In a robot's wrist a shaft runs in a 608 ball bearing (8 × 22 × 7), whose outer face lies flush with a flat floor. Thrust of up to 50 N would push it out of its bore. Keep it in.

From the shaft's axis and that floor: two M2.5 threads lie opposite each other on a Ø29 circle. The bearing's inner ring turns at 5,500 rpm and is about Ø12.5 outside. Above the floor, a gear's wave generator turns from 5.5 mm upward, and a ring of fixed screw heads stands from 2.5 mm upward, outside Ø38.5. The surrounding bore is Ø52.

There is grease nearby and no water. The wrist is the far end of the arm, so keep it small. One per robot, 400 robots a year.

The bearing is flush with the floor, so a flat plate across both holds it. It may touch only the outer ring: its Ø15 hole clears the turning inner ring by more than 1 mm, and the plate still covers the outer ring's whole face, from about Ø19 to Ø22. What lies between the two rings is set back from their faces, so the flat plate doesn't touch it.

With two threads to use, the outline is a lens, 37 mm long and 24 mm wide. It leaves 4.5 mm of metal beside the hole and a 4 mm radius round each screw, and stays inside the circle of fixed screw heads at Ø38.5.

Height is the tightest limit. Sheet of 1.5 mm with M2.5 cap heads of 2.5 mm comes to 4 mm, which leaves 1.5 mm to the wave generator.

Each screw sees 25 N, so plain DC01 steel is ample. The plate is laser cut, tumbled so that no burr tilts it on the bearing, and zinc plated.

CAD program (CadQuery, mm):

```python
"""Input retainer."""

import math
import cadquery as cq

BALL = {"684": (4, 9, 4), "626": (6, 19, 6), "688": (8, 16, 5), "608": (8, 22, 7), "6808": (40, 52, 7), "6810": (50, 65, 7)}
RETAINER = 1.5
A6_RETAINER_PCD = 29
THREAD = {2: (0.4, 2.4, 3.8, 1.5), 2.5: (0.45, 2.9, 4.5, 2), 3: (0.5, 3.4, 5.5, 2.5), 4: (0.7, 4.5, 7, 3), 5: (0.8, 5.5, 8.5, 4), 6: (1, 6.6, 10, 5),
          8: (1.25, 9, 13, 6), 12: (1.75, 13.5, 18, 10), 16: (1.5, 17, 24, 8)}  # M16 is fine, for plugs and sockets


def polar(radius, angle):
    return radius * math.cos(math.radians(angle)), radius * math.sin(math.radians(angle))


def hull(circles, plane="XY"):
    """An outline round circles (u, v, radius), given anticlockwise."""
    normals = []
    for (u0, v0, r0), (u1, v1, r1) in zip(circles, circles[1:] + circles[:1]):
        normals.append(math.degrees(math.atan2(v1 - v0, u1 - u0) - math.acos((r0 - r1) / math.hypot(u1 - u0, v1 - v0))))
    arcs = []
    for (u, v, r), start, end in zip(circles, normals[-1:] + normals, normals):
        offsets = [polar(r, start + (end - start) % 360 * part) for part in (0, 0.5, 1)]
        arcs.append([(u + du, v + dv) for du, dv in offsets])
    outline = cq.Workplane(plane).moveTo(*arcs[-1][2])
    for start, middle, end in arcs:
        outline = outline.lineTo(*start).threePointArc(middle, end)
    return outline.close()


plate = (
    hull([(0, -A6_RETAINER_PCD / 2, 4), (3, 0, 9), (0, A6_RETAINER_PCD / 2, 4), (-3, 0, 9)])
    .extrude(RETAINER)
    .faces(">Z")
    .workplane(origin=(0, 0, 0))
    .hole(BALL["608"][1] - 2 * 3.5)
    .pushPoints([(0, A6_RETAINER_PCD / 2), (0, -A6_RETAINER_PCD / 2)])
    .hole(THREAD[2.5][1])
)

result = plate
```
